- Turns a toy robot's arm as the leg swings, and lets a child pose the arm by hand.
- Datum: shoulder axis; x outward from the robot's centre plane.
- Driving post from the leg: 3.7 mm thick, parallel to the axis, ending at x 41.9. Its distance from the axis varies from 21.5 to 24.3 mm over the swing of 19° each way.
- Torso bearings: an open fork, 14.3 mm wide, x 41.75 to 43.35; and a 14.2 mm hole in the side wall, x 50.5 to 51.5.
- Arm: its floor lies from x 52.5 to 53.6, with a 7.2 mm hole. A 16 N spring of 7.4 mm inside diameter presses it inward; the spring ends at x 61.5, under the 10 mm washer head of a 2.3 x 10 mm tapping screw.
- The arm slips at about 50 mN m. It must not pull out of the torso.
- Dry, indoor use, no maintenance. Two a robot, one shape for both sides: 200,000 a year.

Bearing, slot and slipping face all rub, which points to acetal. Injection moulding gives the whole crank in one shot, with a mould that opens along the axis.

A plate 2.6 mm thick hangs down from the axis, with a 3.84 mm slot for the post. The slot leaves about 0.7 mm beyond each end of the post's travel. A forced arm loads it with 50 / 21.5 = 2.3 N.

Round the axis the plate is a disc 21 mm across. It lies behind the 14.3 mm fork, so a pull on the arm ends there.

The shaft is 14 mm thick and runs through both bearings. It is hollow, with a wall of about 1.5 mm, since a solid one would sink and run out of round. Its end face at x 52.5 is the friction face for the arm. A 7 mm spigot goes on through arm and spring to x 61.5, and a pilot hole in it takes a washer-head screw that holds the spring.

The plate is symmetrical, so one mould serves both shoulders.

The part in CadQuery (millimetres):

```python
"""Shoulder crank."""

import math
import cadquery as cq

DRAFT, SLIM = 1, 0.55  # degrees, on walls and on ribs, bosses and bores
PAST = 2  # a room runs this far past the parting
LEAD = 0.3  # lead-in at the mouth of a bore
PILOT_D = 1.8
ARM_X = 69

LEVER_POST_D = 3.6
CRANK_X = 38.9
CRANK_FACE = 41.5
DRUM_X = -16.5
CRANK_D, CRANK_SPIGOT, CRANK_END = 14, 7, -7.5  # the end, from ARM_X
CRANK_HEAD = 10.5


def side(x):
    """A workplane across the shoulder axis: sketches (y, z), heights along x."""
    return cq.Workplane("YZ", origin=(x, 0, 0))


def peg(d, start, end, draft=DRAFT):
    """A round post or hole, d across at start and narrowing toward its end."""
    return side(start).circle(d / 2).extrude(end - start, taper=draft)


def pilot(mouth, end, d=PILOT_D):
    """A hole with a lead-in at its mouth."""
    mouth_r = (d + 0.04) / 2
    end_r = mouth_r - (mouth - end) * math.tan(math.radians(SLIM))
    return (
        cq.Workplane("XY")
        .polyline([
            (mouth + 0.2, 0),
            (mouth + 0.2, mouth_r + LEAD + 0.2),
            (mouth - LEAD, mouth_r),
            (end, end_r),
            (end, 0),
        ])
        .close()
        .revolve(360, (0, 0, 0), (1, 0, 0))
    )


def crank_body():
    """About the shoulder axis, with x as in the robot and its slot straight down."""
    thickness = CRANK_FACE - CRANK_X
    arm = (
        side(CRANK_X)
        .polyline([(4.4, -29), (4.4, -15), (7, -6), (-7, -6), (-4.4, -15), (-4.4, -29)])
        .close()
        .extrude(thickness)
        .edges("|X").edges("<Z").fillet(4.2)
    )
    head = side(CRANK_X).circle(CRANK_HEAD).extrude(thickness)
    drum = peg(CRANK_D, CRANK_X + 2, ARM_X + DRUM_X, SLIM)
    spigot = peg(CRANK_SPIGOT + 0.04, ARM_X + DRUM_X - 1, ARM_X + CRANK_END, SLIM)
    slot = (
        side(CRANK_X - 1)
        .center(0, (-26.8 - 19) / 2)
        .rect(LEVER_POST_D + 0.24, 26.8 - 19)
        .extrude(5)
        .edges("|X").fillet(1.8)
    )
    return (
        arm.union(head)
        .union(drum)
        .union(spigot)
        .cut(pilot(ARM_X + CRANK_END, ARM_X + DRUM_X - 1.6))
        .cut(slot)
    )


def crank_room():
    return peg(CRANK_D - 2.8, CRANK_X - PAST, ARM_X + DRUM_X - 1.6)


body = crank_body()
room = crank_room()

result = body.cut(room)
```
